This part carries the rear ball of a small indoor robot and slides up and down as the floor changes. Heights are from the ball's centre at normal ride.

- Ball: steel, 12 mm. It must roll any way and stay in when the robot is lifted.
- Guide: an 8 mm reamed aluminium bore from 16 mm upward.
- Plate below the guide: from 11.5 to 15.5 mm, with a 12 mm hole. It stops the rise at 6 mm.
- Two screw heads under the plate, 8.6 mm from the axis at their nearest and 1.65 mm deep.
- Stop screw: M3, from the side at 30.5 mm, its tip 3 mm from the axis. It stops the drop at 1.5 mm.
- Spring: 7.3 mm outside, pressing down at 40 mm with 1.7 N, rising to 2.6 N.
- At least 3 mm clear of the floor.
- A 50 N sideways knock at the ball.
- No lubrication; 50 a year.

Acetal slides dry on both steel and aluminium, and its edge can be rolled, so one turned piece is socket, guide and stop.

The ball runs in a 118 degree cone, as a drill leaves it, inside a 12.2 mm bore. The edge is rolled in to 11.2 mm at 2.5 mm below the ball's centre. It holds the ball and stays 3.5 mm off the floor.

The 15.5 mm body passes the screw heads. Its shoulder at 5.5 mm meets the plate after 6 mm of rise. A short tapered neck, 11 mm at its base, thickens the wall round the cone's tip and enters the plate's hole.

The 7.9 mm stem has a 5 mm waist from 22 to 33.5 mm. The stop screw catches its upper end after 1.5 mm of drop, and its lower end stays clear at full rise. The waist is the weak section: at full drop, 50 N gives about 700 N mm there, or 57 MPa, which acetal just bears.

CAD program (FreeCAD, mm):

```python
"""Castor plunger."""

import math
import FreeCAD as App
import Part
from FreeCAD import Vector

M3 = 3
EDGE = 0.3  # broken edge
BALL_D = 12
CUP_LIP = 2.5
CASTOR_H = 15
SHIM_T = 2.5
RISE, DROOP = 6, 1.5
GUIDE_D, GUIDE_PLAY, PLUNGER_TOP = 8, 0.1, 46
WAIST_D, STOP_SCREW_Z = 5, 36.5  # a screw's tip in the waist keeps the plunger in
SOCKET_D, SOCKET_BORE, SOCKET_POINT = 15.5, 12.2, 118
SOCKET_MOUTH, SOCKET_RIM, SOCKET_LIP = 11.2, 12.6, 1.5  # rolled in over the ball
PLUNGER_NECK_D = 11
PLUNGER_NECK_L = 1.5
BELLY_UNDER = CASTOR_H + SHIM_T
BALL_Z = BALL_D / 2
PLUNGER_END = PLUNGER_TOP - BALL_Z
PLUNGER_SHOULDER = BELLY_UNDER - RISE - BALL_Z
WAIST_TOP = STOP_SCREW_Z + M3 / 2 + DROOP - BALL_Z
WAIST_BOTTOM = STOP_SCREW_Z - M3 / 2 - RISE - 1 - BALL_Z
SOCKET_APEX = BALL_D / 2 / math.sin(math.radians(SOCKET_POINT / 2))
mouth = SOCKET_MOUTH
rim = SOCKET_RIM

stem, waist, bore, body = (GUIDE_D - GUIDE_PLAY) / 2, WAIST_D / 2, SOCKET_BORE / 2, SOCKET_D / 2
profile = [
    (0, SOCKET_APEX),
    (bore, SOCKET_APEX - bore / math.tan(math.radians(SOCKET_POINT / 2))),
    (bore, SOCKET_LIP - CUP_LIP),
    (mouth / 2, -CUP_LIP),
    (rim / 2, -CUP_LIP),
    (body, 0),
    (body, PLUNGER_SHOULDER),
    (PLUNGER_NECK_D / 2, PLUNGER_SHOULDER),
    (stem, PLUNGER_SHOULDER + PLUNGER_NECK_L),
    (stem, WAIST_BOTTOM),
    (waist, WAIST_BOTTOM),
    (waist, WAIST_TOP),
    (stem, WAIST_TOP),
    (stem, PLUNGER_END - EDGE),
    (stem - EDGE, PLUNGER_END),
    (0, PLUNGER_END),
]
points = [Vector(x, 0, z) for x, z in profile]
face = Part.Face(Part.makePolygon(points + points[:1]))
plunger = face.revolve(Vector(0, 0, 0), Vector(0, 0, 1), 360)

result = plunger
Part.show(result)
```
